Air at up to 5 bar shuts and opens a vacuum valve through this cylinder. It reaches both sides of the piston through the cover. Heights are from its mounting face.

- Mounting flange: 22 mm register bore, six M6 screws on a 45 mm circle reaching 12.4 mm in. Pull 3,450 N.
- Stem: 11.9 mm, with a 12 x 2 O-ring.
- Guide bush: 15.04 by 8 mm, with a collar 17.8 by 1.5 mm whose top is at 16.4 mm. A 1.2 mm snap ring for 18 mm bores retains it.
- Piston: sealed for a 90 mm bore, underside at 22 mm when shut, stroke 14 mm. The valve's seat must stop it.
- Cover: 99.9 mm across, rim from 54 to 67 mm, with a 3 mm O-ring. A 2.5 mm snap ring for 100 mm bores holds it against 4,500 N. A 3 mm pin at 48 mm radius stops it turning.
- Up to 150 °C. The valve must stay under 3.6 kg.
- Largest bar: 120 mm. 500 a year.

A 90 mm bore, a 100 mm mouth for the cover and a light valve point to aluminium. At 108 mm outside, the cylinder can be turned from 6061 bar within the 120 mm limit, and no casting tool is needed for 500 a year.

The floor is at 19 mm, 3 mm below the shut piston, so the seat takes the thrust. That thick base also holds the stem seal, the bush and M6 threads 14 mm deep, whose holes still leave 3.5 mm under the bore. A 21.95 mm spigot centres the cylinder on its flange.

The bore opens to 100 mm at 53.7 mm. This step carries the cover's pin and leaves the cover 0.3 mm of play below its snap ring. Behind the ring's groove 3 mm of wall remains: 4,500 N / 990 mm² = 4.5 MPa. A ramp on the groove's inner edge leads the cover's O-ring past it uncut.

The bush has its own snap ring, because warm aluminium loosens the press fit. Bore, seal faces, spigot and mounting face are masked from the green paint; the spigot has only 0.05 mm of play in its register.

CAD program (CadQuery, mm):

```python
"""Cylinder. A snap ring over the sunk collar keeps the bush in when a bake eases its press fit."""

from math import cos, radians, sin
import cadquery as cq

CYLINDER_AT = 153
STROKE = 14
EDGE = 0.3
SLIP = 0.05
FOOT_BOLTS = 6
FOOT_CIRCLE = 45
FOOT_BORE = 22
FOOT_THREAD = 14
STEM_D = 12
BUSH_D = 15
BUSH_L = 8
BUSH_COLLAR_D = 18
BUSH_SUNK = 4.1
BUSH_RING_D, BUSH_RING_T, BUSH_RING_SUNK = 19.1, 1.2, 1.2
CYLINDER_D = 108
CYLINDER_L = 76
MOUTH_D = 100
BORE = 90
BASE_T = 19
SPARE_TRAVEL = 3
COVER_PLAY = 0.3
PISTON_T = 18
STEM_GROOVE, RING_GROOVE = (15.4, 1, 2.65), (102, 66.85, 2.65)
RAMP_D, RAMP_L = 101.2, 2  # leads the cover's seal out of the ring's groove
KEY_R = 48
KEY_D = 3
KEY_DEPTH = 4
PISTON_AT = CYLINDER_AT + BASE_T + SPARE_TRAVEL
ROD_AT = PISTON_AT + PISTON_T
COVER_AT = ROD_AT + STROKE
COVER_STEP = COVER_AT - COVER_PLAY - CYLINDER_AT


def circle(diameter, count, start=0):
    """Evenly spaced places on a bolt circle."""
    turns = [radians(start + 360 * k / count) for k in range(count)]
    return [(diameter / 2 * cos(a), diameter / 2 * sin(a)) for a in turns]


FOOT_PLACES = circle(FOOT_CIRCLE, FOOT_BOLTS)


def turn(*corners):
    """Revolves an outline of (diameter, z) corners about Z."""
    outline = [(d / 2, z) for d, z in corners]
    return cq.Workplane("XZ").polyline(outline).close().revolve(360, (0, 0, 0), (0, 1, 0))


def rounds(d, start, end, places=((0, 0),)):
    """A round boss at each place, from start to end along Z."""
    return cq.Workplane("XY", origin=(0, 0, start)).pushPoints(places).circle(d / 2).extrude(end - start)


def groove(root_d, start, width):
    return rounds(root_d, start, start + width)


spigot, bush_end, ring_at = FOOT_BORE - SLIP, BASE_T - BUSH_SUNK - BUSH_L, RING_GROOVE[1]
cylinder = (
    turn((0, -3), (spigot, -3), (spigot, 0), (CYLINDER_D, 0), (CYLINDER_D, CYLINDER_L), (MOUTH_D + 1.5, CYLINDER_L),
         (MOUTH_D, CYLINDER_L - 2), (MOUTH_D, COVER_STEP), (BORE + 1.5, COVER_STEP), (BORE, COVER_STEP - 2), (BORE, BASE_T), (0, BASE_T))
    .edges("%CIRCLE").edges(cq.selectors.RadiusNthSelector(-1)).fillet(1.5)
    .faces("<Z").edges().chamfer(EDGE)
    .cut(rounds(STEM_D + 0.2, -3, BASE_T))
    .cut(rounds(BUSH_D - 0.25, BASE_T, bush_end - 1.5))
    .cut(rounds(BUSH_D, BASE_T, bush_end - 0.5))
    .cut(rounds(BUSH_COLLAR_D, BASE_T, BASE_T - BUSH_SUNK))
    .cut(groove(BUSH_RING_D, BASE_T - BUSH_RING_SUNK, -BUSH_RING_T - 0.1))
    .cut(groove(*STEM_GROOVE))
    .cut(groove(*RING_GROOVE))
    .cut(turn((0, ring_at), (RAMP_D, ring_at), (MOUTH_D, ring_at - RAMP_L), (0, ring_at - RAMP_L)))
    .cut(rounds(KEY_D, COVER_STEP, COVER_STEP - KEY_DEPTH, [(KEY_R, 0)]))
)

# Blind threads along Z, with the core hole one and a half pitches deeper.
thread_d, pitch = 6, 1
cylinder = (
    cylinder
    .cut(rounds(thread_d, 0, FOOT_THREAD, FOOT_PLACES))
    .cut(rounds(thread_d - pitch, 0, FOOT_THREAD + 1.5 * pitch, FOOT_PLACES))
)

result = cylinder
```
